Design the foot that joins a robot arm's column to its floor plate. Heights count from the foot's underside, positions from the base axis, x forward.

- Floor plate below: M12 threads on a 195 mm square, 8 mm dowel holes at (66, 108) and (−66, −108).
- Drum, 225/205 mm, standing at height 21: eight M5 threads on 215 mm from 22.5°, 4 mm dowel at (0, 107.5).
- Pedestal inside it, at height 24: 90 mm spigot, eight M8 threads on 112 mm from 22.5°, 6 mm dowel on that circle at 45°.
- Cable tray round the pedestal: four M3 on 138 mm, at 45°.
- Datum pin, 8 mm, at (0, −143).
- Connector box behind, from height 11 up: beyond x = −108, with cheeks at y = ±62 to ±67 that reach forward to −94.5.

A blow at the arm's stops brings about 900 N m, tipping or twisting. The arm must return to its plate exactly. Drum and pedestal are closed from above. We need 30 a year.

The neighbours fix two seat heights, 21 and 24 mm, so I mill the foot from 6061-T6 plate and let the 3 mm step centre the drum.

Tipping by 900 N m pulls each of two M12 bolts with 900 / (2 × 0.195) = 2.3 kN, which is little for that size. In twist the two 8 mm dowels, 253 mm apart, would see 3.6 kN each even without friction. One has a reamed hole and the other a slot pointing at it, so the pair locates without fighting over tolerance.

Drum and pedestal screws go in from below, in counterbores 6 and 10 mm deep that hide their heads.

Four wells lighten the middle. They leave a 5 mm floor and a rib about 16 mm wide toward each corner bolt, where the load runs. The tray's screws stand in those ribs.

A lobe carries the datum pin, and a like one stands opposite. The rear edge steps in to x = −91 to clear the box's cheeks by 3.5 mm.

The model, in CadQuery:

```python
"""Base foot. Here z counts from the floor, 12 mm below the foot's underside."""

import math
import cadquery as cq

PITCH = {3: 0.5, 4: 0.7, 5: 0.8, 6: 1, 8: 1.25, 12: 1.75, 16: 1, 25: 1.5}
CLEARANCE = {3: 3.4, 4: 4.5, 5: 5.5, 6: 6.6, 8: 9, 12: 13.5}
COUNTERBORE = {3: 6.5, 4: 7.5, 5: 9.5, 6: 11, 8: 14}
play = 0.04
lead_in = 0.5
dowel_l = {3: 8, 4: 10, 6: 16, 8: 20}  # half of a dowel lies in each piece
dowel_depth = {d: length / 2 + 0.2 for d, length in dowel_l.items()}
dowel_float = 0.5  # the room that a dowel has each way along its slot


def circle_of(pcd, count, phase=0):
    """Points on a bolt circle."""
    turns = [math.radians(phase + 360 * k / count) for k in range(count)]
    return [(pcd / 2 * math.cos(a), pcd / 2 * math.sin(a)) for a in turns]


def polar(radius, angle):
    return circle_of(2 * radius, 1, angle)[0]


def corners_of(half_x, half_y, x=0, y=0):
    return [(x + half_x, y + half_y), (x - half_x, y + half_y), (x - half_x, y - half_y), (x + half_x, y - half_y)]


plate_t = 12
base_dowels = [(66, 108), (-66, -108)]  # the arm goes back on its plate as it stood
foot_w, foot_top, foot_corner = 238, 33, 21.5
foot_bolts = corners_of(97.5, 97.5)  # four M12 on a 195 square
lobe_w, lobe_reach, lobe_blend = 46, 166, 20
foot_deck, foot_hole = 36, 90
well_r, well_w, well_sweep, well_floor = 82, 32, 56, 17  # four wells, with a rib toward each bolt
drum_sink, pedestal_sink = 6, 10
pin_d = 8
pin_seat = 12  # bonded in a reamed hole with retaining compound
drum_d = 225
drum_bore = 205
drum_flat = 108
drum_bolts = circle_of((drum_d + drum_bore) / 2, 8, 22.5)
drum_dowel, pedestal_dowel = polar((drum_d + drum_bore) / 4, 90), polar(56, 45)
pedestal_bolts = circle_of(112, 8, 22.5)
tray_bolts = circle_of(138, 4, 45)


def top(z):
    """A face that looks up."""
    return cq.Workplane("XY", origin=(0, 0, z))


def bottom(z):
    """A face that looks down. Its y runs against the piece's."""
    return cq.Workplane(cq.Plane((0, 0, z), (1, 0, 0), (0, 0, -1)))


def under(points):
    return [(x, -y) for x, y in points]


def outline(face, *corners):
    """A closed wire through corners (x, y, radius)."""
    points, end = [cq.Vector(x, y) for x, y, _ in corners], None
    for k, (_, _, radius) in enumerate(corners):
        here = points[k]
        back, ahead = (points[k - 1] - here).normalized(), (points[(k + 1) % len(points)] - here).normalized()
        half = back.getAngle(ahead) / 2
        start = here + back * (radius / math.tan(half))
        crown = here + (back + ahead).normalized() * (radius / math.sin(half) - radius)
        if end is None:
            face = face.moveTo(start.x, start.y)
        elif (start - end).Length > 1e-6:
            face = face.lineTo(start.x, start.y)
        end = here + ahead * (radius / math.tan(half))
        face = face.threePointArc((crown.x, crown.y), (end.x, end.y))
    return face.close()


def sunk(body, face, points, steps):
    """Cuts a round tool, given as (radius, depth) steps, at each point of a face."""
    profile = [(0, 0), *[(r, -depth) for r, depth in steps]]
    tool = cq.Workplane("XZ").polyline(profile).close().revolve(360, (0, 0, 0), (0, 1, 0)).val()
    return body.copyWorkplane(face).pushPoints(points).cutEach(lambda loc: tool.moved(loc), True)


def tapped(body, face, points, size, depth):
    """A blind thread, drilled three pitches deeper."""
    core, floor = (size - PITCH[size]) / 2, depth + 3 * PITCH[size]
    return sunk(body, face, points, [(size / 2, 0), (size / 2, depth), (core, depth), (core, floor), (0, floor + 0.36 * core)])


def reamed(body, face, points, d, depth):
    """A blind H7 hole, drilled a little deeper."""
    core = d / 2 - 0.1
    return sunk(body, face, points, [(d / 2, 0), (d / 2, depth), (core, depth), (core, depth + 1), (0, depth + 1 + 0.36 * core)])


def dowelled(body, face, points, d):
    return reamed(body, face, points, d, dowel_depth[d])


def dowel_slot(body, face, point, d, toward=(0, 0)):
    """For a dowel that only keeps a piece from turning. It points at the spigot or the dowel that places the piece."""
    angle = math.degrees(math.atan2(toward[1] - point[1], toward[0] - point[0]))
    return body.copyWorkplane(face).pushPoints([point]).slot2D(d + 2 * dowel_float, d, angle).cutBlind(-dowel_depth[d])


def hole_and_slot(body, face, points, d):
    """For a pair of dowels."""
    body = dowelled(body, face, points[:1], d)
    return dowel_slot(body, face, points[1], d, toward=points[0])


def arc_pockets(body, low, high, radius, width, arcs):
    """Pockets along a circle, each given by its start and sweep."""
    inner, outer = radius - width / 2, radius + width / 2
    pockets = top(low)
    for start, sweep in arcs:
        middle, end = start + sweep / 2, start + sweep
        pockets = (
            pockets.moveTo(*polar(outer, start))
            .threePointArc(polar(outer, middle), polar(outer, end))
            .tangentArcPoint(polar(inner, end), relative=False)
            .threePointArc(polar(inner, middle), polar(inner, start))
            .tangentArcPoint(polar(outer, start), relative=False)
            .close()
        )
    return body.cut(pockets.extrude(high - low))


half, lobe, ear = foot_w / 2, lobe_w / 2, foot_w / 2 - 2 * foot_corner
side = [(half, half, foot_corner), (lobe, half, lobe_blend), (lobe, lobe_reach, lobe), (-lobe, lobe_reach, lobe), (-lobe, half, lobe_blend),
        (-half, half, foot_corner), (-half, ear, foot_corner), (-91, ear, 5.5), (-91, 59, 5.5), (-drum_flat, 42, 5.5)]
foot = outline(top(plate_t), *side, *[(x, -y, r) for x, y, r in reversed(side)]).extrude(foot_top - plate_t)
spigot = (drum_bore - 2 * play) / 2
foot = foot.union(top(foot_top).circle(spigot).extrude(foot_deck - foot_top).faces(">Z").edges().chamfer(lead_in))
foot = arc_pockets(foot, well_floor, foot_deck, well_r, well_w, [(middle - well_sweep / 2, well_sweep) for middle in range(0, 360, 90)])
foot = foot.copyWorkplane(top(foot_deck)).pushPoints([(0, 0)]).cskHole(foot_hole, foot_hole + 2 * lead_in, 90)
foot = foot.copyWorkplane(top(foot_top)).pushPoints(foot_bolts).hole(CLEARANCE[12])
foot = reamed(foot, top(foot_top), [(0, lobe - lobe_reach)], pin_d, pin_seat)
foot = hole_and_slot(foot, bottom(plate_t), under(base_dowels), 8)
foot = dowelled(foot, top(foot_top), [drum_dowel], 4)
foot = dowelled(foot, top(foot_deck), [pedestal_dowel], 6)
foot = tapped(foot, top(foot_deck), tray_bolts, 3, 8)
foot = foot.copyWorkplane(bottom(plate_t)).pushPoints(drum_bolts).cboreHole(CLEARANCE[5], COUNTERBORE[5], drum_sink)
foot = foot.copyWorkplane(bottom(plate_t)).pushPoints(pedestal_bolts).cboreHole(CLEARANCE[8], COUNTERBORE[8], pedestal_sink)

result = foot
```
